- Carries a drone's lift motor below and its speed controller above, and takes the controller's heat.
- Datum: motor axis.
- Motor: 50 mm base, four M4 screws on a 40 mm circle at 45°, 135° and so on.
- Hung from four M3 spacers on a 48 mm radius at 30°, 150°, 210° and 330°.
- Controller: 50 × 24 mm, centred at y = 35, with M3 screws at x = ±29.
- Three motor leads of 2.6 mm pass down side by side at y = -33.
- Room: it goes in through a round opening of 121 mm.
- Load: 63 N of thrust, 2.5 N·m of torque, vibration at 33 to 46 Hz.
- Humid air, -20 to 40 °C.
- 360 a year.

Everything on this part lies in one plane, so it is a flat plate, laser-cut with all its holes in one go, then tumbled and anodised. At 2 mm, 7075-T6 is light and spreads the controller's heat, which plastic would not.

The disc is 110 mm wide. That keeps over 5 mm of metal outside the spacer holes and still passes the 121 mm opening with 5 mm to spare all round. Torque is no burden: 2.5 N·m on four screws at 48 mm is 13 N each.

A slot of 44 × 16 mm lets the three leads through. It starts at y = -29, outside the 25 mm radius of the motor's base, so the base sits on whole metal. Two windows of 34 × 20 mm at the sides save about 7 g and leave more than 5 mm beside the spacer holes. The centre has a 22 mm hole.

CAD program (CadQuery, mm):

```python
"""Motor plate."""

import math

import cadquery as cq

PLATE = 2
M3_CLEAR, M4_CLEAR = 3.4, 4.5
MOUNT_D = 110
MOUNT_HOLES = [
    (48 * math.cos(math.radians(a)), 48 * math.sin(math.radians(a)))
    for a in (30, 150, 210, 330)
]
ESC_Y = 35
ESC_EAR = 29
ESC_HOLES = [(s * ESC_EAR, ESC_Y) for s in (1, -1)]
PHASE_Y = -33
BASE_PCD = 40

result = (
    cq.Workplane("XY")
    .circle(MOUNT_D / 2)
    .circle(11)
    .polarArray(BASE_PCD / 2, 45, 360, 4)
    .circle(M4_CLEAR / 2)
    .pushPoints(MOUNT_HOLES + ESC_HOLES)
    .circle(M3_CLEAR / 2)
    .pushPoints([(0, PHASE_Y - 4)])
    .slot2D(44, 16)
    .pushPoints([(-79 / 2, 0), (79 / 2, 0)])
    .slot2D(34, 20, 90)
    .extrude(PLATE)
)
```
